- One half of a clamp that hangs a drone's payload rack from a tube between its landing legs. Two identical halves close round the tube.
- Tube: 16 mm outside diameter, level.
- Rack beam: 15 mm wide, crossing under the tube at right angles. Its flat top is 12 mm below the tube's axis, with M3 clearance holes 11.5 mm to each side of that axis.
- The rack must come off without disturbing the tube.
- In a hard landing each clamp carries 17 N downward, and up to 140 N across the tube, along the beam, as the legs try to spread.
- 240 halves a year. Dry, outdoors.

Since the two halves are the same, one program and one fixture make all 240. Each is milled from 6061-T6, 30 mm wide and 12 mm long, so it sits within the 15 mm beam.

The flat back is 12 mm from the tube's axis, as the beam requires, and leaves 4 mm of metal behind the bore. The sideways 140 N presses straight into the sides of the bore, so the hold on the tube doesn't depend on friction.

Each joint face is cut back 0.3 mm. The pair therefore closes on the tube with a 0.6 mm gap, and the screws squeeze the tube before the faces can meet.

Two 3.4 mm holes, 23 mm apart, let long M3 screws pass through both halves and the beam. They leave 1.8 mm of wall beside the bore. The bore's two straight edges, at the joint face, are chamfered 0.5 mm.

The part in CadQuery (millimetres):

```python
"""Tie clamp, one half. The tube runs along z, through the origin; the flat back faces +y, which is down on the half that meets the beam."""

import math

import cadquery as cq

M3_CLEAR = 3.4
LEAD_IN = 0.5
PEG_SEAT = 2.97
CLAMP_GAP, CLAMP_CORNER = 0.6, 1.5
TIE_CLAMP_H, TIE_CLAMP_W, TIE_CLAMP_PITCH, TIE_CLAMP_L = 12, 30, 23, 12
TIE_D = 16


def clamp_outline(bore, height, width):
    radius, low = bore / 2, CLAMP_GAP / 2
    mouth = math.sqrt(radius**2 - low**2) + LEAD_IN
    angle = math.asin(low / radius) + LEAD_IN / radius
    x, y = radius * math.cos(angle), radius * math.sin(angle)
    return (
        cq.Workplane("XY")
        .moveTo(mouth, low)
        .lineTo(width / 2, low)
        .lineTo(width / 2, height)
        .lineTo(-width / 2, height)
        .lineTo(-width / 2, low)
        .lineTo(-mouth, low)
        .lineTo(-x, y)
        .threePointArc((0, radius), (x, y))
        .close()
    )


bore = TIE_D
height = TIE_CLAMP_H
width = TIE_CLAMP_W
length = TIE_CLAMP_L
pitch = TIE_CLAMP_PITCH
rows = [0]
peg = False

half = (
    clamp_outline(bore, height, width)
    .extrude(length / 2, both=True)
    .edges("|Z")
    .edges(">Y")
    .fillet(CLAMP_CORNER)
)
back = cq.Workplane("XZ", origin=(0, height, 0))
half = half.cut(
    back.pushPoints([(side * pitch / 2, row) for row in rows for side in (-1, 1)])
    .circle(M3_CLEAR / 2)
    .extrude(height)
)
if peg:
    half = half.cut(back.circle(PEG_SEAT / 2).extrude(height))

result = half
```
